Design the handle that a wet, gloved hand up to 100 mm broad holds to crank, push and pull a toilet auger. It spins on a 7 mm steel rod that enters along its axis and ends 126.2 mm from the handle's open face, the datum; the crank's arm passes 7.5 mm outside that face, and fingers must be kept off it. The rod's end needs a bearing and something to push on with 0.8 mm of play. A plug closes the open face: a disc 32.7 mm across and 1.9 mm thick, then a spigot of 24.8 mm that reaches 14 mm deep. The spigot has a 23.3 mm neck ending at 10.35 mm and, behind a 45° face, a 24.5 mm barb from 10.95 mm. A 16 mm cross pin turns with the rod at 17.65 mm. The hand pushes with 50 N, pulls with 100 N through the plug and cranks with 15 N sideways. The yearly number is 30,000.

At 30,000 a year a mould pays, and PP stands water, runs on steel and gives enough for a snap. The handle is one hollow moulding, cored from its open face.

It is 130 mm long and tapers from 29.5 to about 27 mm, which leaves some 114 mm straight for the glove. A 54 mm flange keeps the fingers off the arm. The wall is 2.2 mm at the mouth and thickens inward, because the long core has more draft (1.1°) than the outside (0.6°).

At the far end a socket 11 mm deep, 7.3 mm in bore, guides the rod; a 1 mm chamfer helps the rod find it. The 3 mm floor behind it, at 127 mm, takes the push at under 2 MPa.

The mouth has a 33 mm recess, so the plug's disc lies flush. Behind it a bead narrows the bore to 23.6 mm, with a 20° lead and a 45° holding face for the barb. It stands only 0.6 mm proud, under 5%, so it strips off the core.

CAD program (CadQuery, mm):

```python
"""Grip."""

from math import radians, tan
import cadquery as cq

DRAFT, CORE_DRAFT = 0.6, 1.1  # mouldings
TAPER, CORE_TAPER = tan(radians(DRAFT)), tan(radians(CORE_DRAFT))
ROD_D = 7
PLAY = 0.3
BORE_R = (ROD_D + PLAY) / 2
GRIP_D = 29.5
GRIP_L = 130
GRIP_END_R = 9
FLANGE_D, FLANGE_T, FLANGE_RIM, FLANGE_R, EDGE_R, PLUG_D = 54, 4, 2.4, 3, 0.8, 33
GRIP_WALL, GRIP_FLOOR, SOCKET_L, SOCKET_WALL, SOCKET_CHAMFER = 2.2, 3, 11, 1.8, 1
MOUTH_R = GRIP_D / 2 - GRIP_WALL
PLUG_RIM = 1.9
BEAD_AT = 10.5
BEAD_R = 11.8
BEAD_LAND = 0.6
LEAD = tan(radians(20))


def corner(r, z):
    return cq.selectors.NearestToPointSelector((r, z, 0))


floor, end = GRIP_L - GRIP_FLOOR, GRIP_D / 2 - GRIP_L * TAPER
bead = MOUTH_R - BEAD_R

outside = (
    cq.Sketch()
    .polygon([(0, 0), (FLANGE_D / 2, 0), (FLANGE_D / 2, FLANGE_RIM), (GRIP_D / 2, FLANGE_T), (end, GRIP_L), (0, GRIP_L), (0, 0)])
    .vertices(corner(end, GRIP_L))
    .fillet(GRIP_END_R)
    .reset()
    .vertices(corner(GRIP_D / 2, FLANGE_T))
    .fillet(FLANGE_R)
    .reset()
    .vertices(">X")
    .fillet(EDGE_R)
    .reset()
)
grip = cq.Workplane("XZ").placeSketch(outside).revolve(360, (0, 0, 0), (0, 1, 0))

# core, and the plug's recess
room = (
    cq.Sketch()
    .polygon([(0, 0), (PLUG_D / 2, 0), (PLUG_D / 2, PLUG_RIM), (MOUTH_R, PLUG_RIM), (MOUTH_R - (floor - PLUG_RIM) * CORE_TAPER, floor), (0, floor), (0, 0)])
    .vertices(corner(MOUTH_R - (floor - PLUG_RIM) * CORE_TAPER, floor))
    .fillet(GRIP_END_R / 2)
    .reset()
)
grip = grip.cut(cq.Workplane("XZ").placeSketch(room).revolve(360, (0, 0, 0), (0, 1, 0)))

# bead, which strips off the core
grip = grip.union(
    cq.Workplane("XZ")
    .polyline([(BEAD_R, BEAD_AT), (BEAD_R, BEAD_AT - BEAD_LAND), (MOUTH_R, BEAD_AT - BEAD_LAND - bead / LEAD), (MOUTH_R, BEAD_AT + bead)])
    .close()
    .revolve(360, (0, 0, 0), (0, 1, 0))
)

# for the rod's end
hub, lean, mouth = BORE_R + SOCKET_WALL, SOCKET_L * TAPER, floor - SOCKET_L
grip = grip.union(
    cq.Workplane("XZ")
    .polyline([
        (BORE_R, floor),
        (BORE_R + lean - SOCKET_CHAMFER * TAPER, mouth + SOCKET_CHAMFER),
        (BORE_R + lean + SOCKET_CHAMFER, mouth),
        (hub - lean, mouth),
        (hub, floor),
    ])
    .close()
    .revolve(360, (0, 0, 0), (0, 1, 0))
)

result = grip
```
